This part carries the rear bearing of a wrist motor and the brake behind it, 1,800 times a year.

Datum is the housing's seat, facing rearward, with a Ø48 H6 bore in front of it and a Ø70 bore behind. The bearing is 17 × 26 × 5, its front face 4.5 mm ahead of the datum. Its outer ring must slide, because a wave spring 1 mm high when fitted preloads it from behind. The brake, Ø48 and 0.4 N m, has its mounting face 3 mm behind the datum and three M2 screws on Ø42.6 at 60°, 180° and 300°, reaching 4 mm past that face.

Three M3 studs at the same angles on Ø60 hold the part down. A 3 mm dowel on Ø60 at 71° stands 4 mm proud. Windings end 2.5 mm ahead of the datum, outside Ø33.8; the rotor ends 6.5 mm ahead. Cables pass at 0°, outside radius 28.5, over a 26 mm width.

Bearing, brake and housing bore share one axis, so the plate is turned in 6061-T6 with its seats concentric. A Ø48 pilot, 2 mm long, centres it with 0.003 mm of radial play. The bearing's seat has the same play, so the outer ring can follow its spring.

The disc is Ø69 × 4 mm. A Ø31 hub reaches 5.5 mm forward around the bearing and stays 1 mm clear of the rotor. Behind the bearing, the spring bears on a 1.5 mm web with a Ø23 hole for the shaft.

The brake sits in a recess 1 mm deep. Pilot and disc together leave 5 mm of metal under it for the M2 threads, against the 4 mm that the screws use. Braking loads each by only 0.4 / (3 × 0.0213) = 6 N.

A 26 mm notch, milled in from the rim to radius 28.5, passes the cables. Its corners are R4.5.

The model, in CadQuery:

```python
"""Small brake plate. z runs rearward, x points to 0°, and the housing's seat lies at z = 11."""

import cadquery as cq

CLOSE = 0.003  # radial play of the plate's pilot in the housing, and of the bearing in its seat
SLIP = 0.015  # radial play of the brake in its recess
LEAD = 0.5  # lead-in chamfer
EDGE = 0.3  # broken edge

# bores and pockets of the housing
bore_r, plate_seat, plate_dowel_at = 35, 11, 71
pocket_r, channel = 28.5, 26
# frameless motor
stator_r = 25
# motor shaft's rear bearing (number, bore, outside, width)
rear_bearing, rear_z = (6803, 17, 26, 5), 6.5
# spring-applied brake
brake_r, brake = 24, (14, 27)
brake_circle_r, brake_screw = 21.3, (2, 25)
# cap
cap_circle_r = 30

DOWEL_HOLE = 3.2
PILLAR_HOLE = 3.4
SHELF = 1  # the step that the stator stops on
SPRING_ROOM = 1  # the wave spring behind the rear bearing

shelf_r = stator_r - SHELF
plate_top = brake[0] + 1


def brake_plate_section():
    """Centred in the shelf behind the stator; carries the rear bearing and the brake."""
    seat = rear_bearing[2] / 2
    lip = seat - 1.5
    nose, pilot, floor = rear_z - 1, plate_seat - 2, rear_z + rear_bearing[3] + SPRING_ROOM
    bearing_r, hub_r, pilot_r = seat + CLOSE, seat + 2.5, shelf_r - CLOSE
    rim_r, recess_r = bore_r - 0.5, brake_r + SLIP
    return [
        (bearing_r, nose + LEAD), (bearing_r + LEAD, nose),
        (hub_r - EDGE, nose), (hub_r, nose + EDGE), (hub_r, pilot),
        (pilot_r - LEAD, pilot), (pilot_r, pilot + LEAD), (pilot_r, plate_seat),
        (rim_r - EDGE, plate_seat), (rim_r, plate_seat + EDGE),
        (rim_r, plate_top - EDGE), (rim_r - EDGE, plate_top),
        (recess_r + EDGE, plate_top), (recess_r, plate_top - EDGE), (recess_r, brake[0]),
        (lip, brake[0]), (lip, floor), (bearing_r, floor),
    ]


# the cables' notch
notch = (
    cq.Workplane("XY", origin=(pocket_r + 10, 0, plate_seat - 1))
    .box(20, channel, 10, centered=(True, True, False))
    .edges("|Z")
    .fillet(4.5)
)

piece = (
    cq.Workplane("XZ")
    .polyline(brake_plate_section())
    .close()
    .revolve(360, (0, 0, 0), (0, 1, 0))
    .cut(notch)
)

result = (
    piece.copyWorkplane(cq.Workplane("XY", origin=(0, 0, plate_top)))
    .polarArray(cap_circle_r, 60, 360, 3)
    .hole(PILLAR_HOLE)
    .polarArray(cap_circle_r, plate_dowel_at, 360, 1)
    .hole(DOWEL_HOLE)
    .polarArray(brake_circle_r, 60, 360, 3)
    .hole(brake_screw[0])
)
```
